Under the flat stainless floor of a countertop cooker, a framed grease filter slides in from the front and covers a fan opening. It measures 140 × 140 × 4 mm and weighs under 100 g. Design the part that carries one side of it; two are used per machine, 4,000 a year. Take the floor's underside as height zero and the filter's centreline as the side datum: the filter's edge runs 70 mm out, and the bench lies 15 mm below the floor. The filter must slide by hand, with its top close to the floor so that little air gets past it. Grease, hot water and detergent reach everything here.

The filter needs a ledge below its edge and a fixing face against the floor. One strip of 1.2 mm 304 gives both: laser cut, with two 45 degree bends that make a joggle. No tool is needed beyond the press brake.

The joggle drops the ledge's top 4.8 mm below the floor, which leaves the 4 mm frame 0.8 mm of play. The slope starts 1 mm outside the filter's edge and so guides it sideways. The ledge is 15 mm wide and holds 14 mm of the frame, enough if the filter sits askew. The upper leg, also 15 mm, lies flat on the floor for spot welds.

At 190 mm the strip is 50 mm longer than the filter, so the frame finds support before it reaches its place. The underside ends 6 mm below the floor and leaves 9 mm above the bench for wiping. The part is passivated after welding.

The model, in CadQuery:

```python
"""Rail. x runs outward from the foot of the slope, 71 mm from the filter's centreline; z = 0 is the floor's underside."""

import math

import cadquery as cq
from cadquery.selectors import NearestToPointSelector as Nearest

SHEET, SHEET_R = 1.2, 1.5
RAIL_L, RAIL_LEG, RAIL_DROP = 190, 15, 4.8

shift = SHEET * math.tan(math.radians(22.5))  # the 45 degree bends move the lower corners outward

rail = (
    cq.Workplane("XZ")
    .polyline([
        (RAIL_DROP + RAIL_LEG, 0),
        (RAIL_DROP, 0),
        (0, -RAIL_DROP),
        (-RAIL_LEG, -RAIL_DROP),
        (-RAIL_LEG, -RAIL_DROP - SHEET),
        (shift, -RAIL_DROP - SHEET),
        (RAIL_DROP + shift, -SHEET),
        (RAIL_DROP + RAIL_LEG, -SHEET),
    ])
    .close()
    .extrude(RAIL_L / 2, both=True)
)

# outsides of the bends, then their insides
rail = rail.edges(
    Nearest((RAIL_DROP, 0, 0)) + Nearest((shift, 0, -RAIL_DROP - SHEET))
).fillet(SHEET_R + SHEET)
rail = rail.edges(
    Nearest((RAIL_DROP + shift, 0, -SHEET)) + Nearest((0, 0, -RAIL_DROP))
).fillet(SHEET_R)

result = rail
```
